The camera mast of a lawn robot stands at the front edge of its deck, and a spray arm grips the same support. Design that support. Origin: mast axis at the deck's top face, x aft, z up.

- Deck: its edge is at x -1. M3 screws go down at x 7 and 27, y ±16.
- Mast post: 14 mm (along x) by 8 mm, with a square lower end at z 52. One 2.9 mm tapping screw enters it from the +y side at z 69, and the screw's head seats 6.5 mm from the axis.
- The spray arm straddles the support in a slot 18.3 x 16.3 mm, with M3 bolts along y at z 16 and 33.
- Load: a 10 N sideways knock on the camera head, which the mast's boom carries at x -112, z 211.
- The mast must lift out for repairs.
- Outdoors, sun and damp. Build quantity: one.

A sideways knock bends the support along its height, and a print is weakest between layers. So the PETG part is printed lying on its front face, with layers that run up the sleeve. To allow this, the flange ends flush with the sleeve at x -9 and everything else lies behind.

The sleeve is 18 x 16 mm, to suit the arm's slot with 0.3 mm of play, and 87 mm high. It stays solid up to z 52, where the post stands. Above that is a socket of 14.3 x 8.3 mm, 35 mm deep. At the lower bolt hole the knock gives 10 × 195 = 1950 N mm, over (18 - 3.4) × 16² / 6 = 623 mm³, or 3 MPa. The head is 112 mm ahead of the post, so the knock also twists the sleeve by 10 × 112 = 1120 N mm. In the socket's thinnest walls, of 1.85 mm, that is 1120 / (2 × 16.15 × 12.15 × 1.85), or about 1.5 MPa of shear. PETG bears both easily.

The flange is 44 x 44 x 5 mm and spreads the load to four screws. A 5 mm gusset, 24 mm high, braces the sleeve from behind. A shallow spot face, 6.2 mm wide, seats the mast's screw.

The part in FreeCAD (millimetres):

```python
"""Mast foot."""

import FreeCAD as App
import Part
from FreeCAD import Vector

RIGHT = Vector(0, 1, 0)
SIDES = (-1, 1)
M3_CLEAR = 3.4
PLAY = 0.3  # between printed pieces that slide together
DECK_TOP = 128
MAST_X, MAST_W, MAST_T = -165, 14, 8
MAST_BOTTOM = 180
SLEEVE_L, SLEEVE_W, SLEEVE_TOP = 18, 16, 215
FOOT_L, FOOT_W, FOOT_T, GUSSET_H = 44, 44, 5, 24
FOOT_SCREWS = [(x, s * 16) for x in (-158, -138) for s in SIDES]
MAST_SCREW_Z, MAST_SCREW_SEAT, SPOT_FACE_D = 197, 6.5, 6.2
ARM_Z = 169
FORK_TOP = -3
FORK_UNDER = -30
ARM_BOLTS = [(MAST_X, ARM_Z + z) for z in (FORK_TOP - 5, FORK_UNDER + 5)]


def section(*points):
    """A closed outline; on the XZ plane its points are (x, z)."""
    corners = [Vector(x, 0, z) for x, z in points]
    return Part.Face(Part.makePolygon(corners + corners[:1]))


def shifted(points, x, y=0):
    """Places on the rover, as seen from a piece whose origin is at x, y."""
    return [(px - x, py - y) for px, py in points]


front = -SLEEVE_L / 2

flange = Part.makeBox(FOOT_L, FOOT_W, FOOT_T, Vector(front, -FOOT_W / 2, 0))
corners = [
    e for e in flange.Edges
    if e.CenterOfMass.x > front + FOOT_L - 0.01 and abs(e.Length - FOOT_T) < 0.01
]
flange = flange.makeFillet(5, corners)

sleeve_h = SLEEVE_TOP - DECK_TOP
sleeve = Part.makeBox(SLEEVE_L, SLEEVE_W, sleeve_h, Vector(front, -SLEEVE_W / 2, 0))
sleeve = sleeve.makeChamfer(0.6, [e for e in sleeve.Edges if e.CenterOfMass.z > sleeve_h - 0.01])

gusset = section((-front, FOOT_T), (front + FOOT_L - 2, FOOT_T), (-front, FOOT_T + GUSSET_H))
gusset = gusset.extrude(RIGHT * FOOT_T)
gusset.translate(Vector(0, -FOOT_T / 2, 0))

foot = flange.multiFuse([sleeve, gusset]).removeSplitter()

cuts = [
    Part.makeCylinder(M3_CLEAR / 2, FOOT_T, Vector(x, y, 0))
    for x, y in shifted(FOOT_SCREWS, MAST_X)
]
cuts.append(Part.makeBox(
    MAST_W + PLAY, MAST_T + PLAY, SLEEVE_TOP,
    Vector(-(MAST_W + PLAY) / 2, -(MAST_T + PLAY) / 2, MAST_BOTTOM - DECK_TOP),
))
for x, z in ARM_BOLTS:
    start = Vector(x - MAST_X, -SLEEVE_W / 2, z - DECK_TOP)
    cuts.append(Part.makeCylinder(M3_CLEAR / 2, SLEEVE_W, start, RIGHT))

screw_z = MAST_SCREW_Z - DECK_TOP
cuts.append(Part.makeCylinder(M3_CLEAR / 2, SLEEVE_W / 2, Vector(0, 0, screw_z), RIGHT))
cuts.append(Part.makeCylinder(
    SPOT_FACE_D / 2, SLEEVE_W / 2 - MAST_SCREW_SEAT, Vector(0, MAST_SCREW_SEAT, screw_z), RIGHT
))

for tool in cuts:
    foot = foot.cut(tool)

result = foot
Part.show(result)
```
